Job: the arc-resistant end of one contact finger in a circuit breaker. Six fingers, sawn from one copper-chromium tube, close round an 18 mm pin. Three poles make 18 ends a breaker, or 7200 a year.

Datum is the end face of the fingers, on the tube's axis. The tube is 30 mm outside and 25 mm inside, and 1 mm saw cuts separate the fingers every 60°. Your piece is fixed to its finger for life, and must leave those cuts open. Beyond the end face you have 13 mm before a PTFE nozzle begins; stay within the tube's outside diameter.

Springs press each finger on the pin with about 47 N. The pin slides in at up to 2.2 m/s. When the contacts part, an arc of up to 31.5 kA stands on this piece, in SF6.

An arc of 31.5 kA would melt copper away, so the end is tungsten-copper. With 7200 a year, it is pressed to shape from tungsten powder, sintered, and infiltrated with copper. All its steps face along the tube's axis, so the press can eject it.

The piece stands 10 mm beyond the finger, 3 mm short of the nozzle. Its inner face has a 9 mm radius to fit the pin, and a 3 mm rounding at the mouth leads the pin in. The outer edge is rounded 2 mm.

The finger's end face offers only about 33 mm² for brazing. A tongue 9 mm long and 2.5 mm thick therefore reaches down inside the finger and adds about 109 mm². Its inner radius is 10 mm, so it stays 1 mm clear of the pin. Each side is cut back by 0.5 mm, which continues the 1 mm gaps between the fingers.

The model, in OpenSCAD:

```openscad
// Tulip tip. It is brazed onto the end of its finger, and by a tongue to the finger's inside.

$fn = 96;

TULIP_D = 36;
TULIP_BORE = 25;
TULIP_FINGERS = 6;
ARC_PIN_D = 18;
SLIT_W = 1;
eps = 0.01;

r = ARC_PIN_D / 2;
bore = TULIP_BORE / 2;
lap = 9;

// A quarter turn about a centre, as points
function quarter(centre, radius, start) =
    let (steps = $fn / 4)
    [for (i = [0:steps])
        let (a = start + 90 * i / steps)
        centre + radius * [cos(a), sin(a)]];

// Half the section of the round piece, as [radius, z]
module section() {
    polygon(concat(
        [[bore, -lap], [bore, 0], [15, 0]],
        quarter([15 - 2, 10 - 2], 2, 0),
        quarter([r + 3, 10 - 3], 3, 90),
        [[r, 2], [10, 0], [10, -lap]]
    ));
}

module tulip_slits(start, end) {
    for (i = [0:TULIP_FINGERS / 2 - 1])
        rotate([0, 0, i * 360 / TULIP_FINGERS])
            translate([-TULIP_D / 2, -SLIT_W / 2, start - eps])
                cube([TULIP_D, SLIT_W, end - start + 2 * eps]);
}

difference() {
    rotate_extrude(angle = 360 / TULIP_FINGERS)
        section();
    tulip_slits(-lap, 10);
}
```
